In each pole of a 160 A breaker, one conductor joins the supply lug to the fixed contact. Measure y from the case's middle toward the supply, and z from the panel.

- Lug: M8 bolt at y 72.5, contact face at z 23, nut beneath.
- Fixed tip: 8 x 8 mm, brazed on a face at z 24, centred on y 40.5.
- The moving arm lies above the tip and leads its current toward smaller y. In a short circuit the conductor's own field must push this arm away.
- One 2.9 mm countersunk screw at y 61.3 holds it to the case, head flush.
- Room: down to z 8 and in to y 29.7. Width is 18.2 mm up to y 64.7 and 21.5 mm beyond.
- 160 A continuous, 35 kA during a fault.
- 600,000 a year.

To repel the arm, the current under the tip must run toward the supply, opposite to the arm's. The strap therefore drops from the terminal pad to the floor of its bed, runs in under the tip, and folds back over itself to carry the tip. The upper leg ends 2 mm short of the drop, which leaves room for insulation; a touch there would bypass the loop.

It is ETP copper, 3 mm thick, stamped and bent in a progressive die and then silvered for the lug joint. All four bends have an inner radius of 3 mm, one thickness.

The strap is 18 mm wide in the bed: 160/54 = 3.0 A/mm². The countersunk hole cuts the section to about 42 mm², or 3.8 A/mm², over a short length with full copper on either side. At the terminal the strap widens to 21 mm round the 8.4 mm bolt hole.

The part in build123d (millimetres):

```python
"""Line strap."""

from build123d import *

PITCH = 35
DEPTH = 98
CLEAR = 3.3
COUNTERSINK = 6.3
STRAP_T = 3
STRAP_W = 18
PAD_W = 21
PAD_Z = 23
PAD_FROM, PAD_END, NOSE_W, NOSE_L = 65, 82, 14.5, 4
BOLT_Y, BOLT_HOLE = 72.5, 8.4  # for cable lugs M8
STRAP_SCREW_Y = 61.3
DROP_Y = 51
FOLD_Y = 31.5
LOOP_Z = 8
LINE_END = 47.5
FIXED_Z = 24


def mirrored(half):
    """The corners of a symmetric outline from those of its right half."""
    return half + [(-x, y, r) for x, y, r in reversed(half)]


PAD = [(PAD_W / 2, PAD_END - NOSE_L, 1), (NOSE_W / 2, PAD_END - NOSE_L, 2), (NOSE_W / 2, PAD_END, 0.5)]
CUT = Mode.SUBTRACT


def plate(corners, t, holes=(), plane=Plane.YZ, mode=Mode.ADD):
    """An outline with rounded corners and (centre, diameter) holes, t thick about the plane."""
    with BuildSketch(plane.offset(-t / 2)) as sketch:
        Polygon(*[corner[:2] for corner in corners], align=None)
        for x, y, r in corners:
            if r:
                fillet(sketch.vertices().sort_by_distance((x, y, 0))[0], r)
        for centre, d in holes:
            with Locations(centre):
                Circle(d / 2, mode=CUT)
    extrude(sketch.sketch, t, dir=plane.z_dir, mode=mode)


def bent(middle, t, width, plane, r=None):
    """Strip along a middle line, bent to an inner radius of r, or else one thickness."""
    with BuildSketch(plane) as sketch:
        with BuildLine():
            FilletPolyline(*middle, radius=(r or t) + t / 2)
        trace(line_width=t)
    extrude(sketch.sketch, width / 2, both=True)


LINE_PATH = [(PAD_END, PAD_Z - STRAP_T / 2), (DROP_Y, PAD_Z - STRAP_T / 2), (DROP_Y, LOOP_Z + STRAP_T / 2),
             (FOLD_Y, LOOP_Z + STRAP_T / 2), (FOLD_Y, FIXED_Z - STRAP_T / 2), (LINE_END, FIXED_Z - STRAP_T / 2)]


def strap_outline(width, end):
    neck = [(width / 2, PAD_FROM, 0.5), (PAD_W / 2, PAD_FROM, 0.5)] if width < PAD_W else []
    return mirrored([(width / 2, end, 0), *neck, *PAD])


path = LINE_PATH
width = STRAP_W

with BuildPart() as piece:
    bent(path, STRAP_T, PITCH, Plane.YZ)
    plate(strap_outline(width, 0), DEPTH, [((0, BOLT_Y), BOLT_HOLE)], Plane.XY, Mode.INTERSECT)
    with Locations((0, STRAP_SCREW_Y, PAD_Z)):
        CounterSinkHole(CLEAR / 2, COUNTERSINK / 2, counter_sink_angle=90)

result = piece.part
```
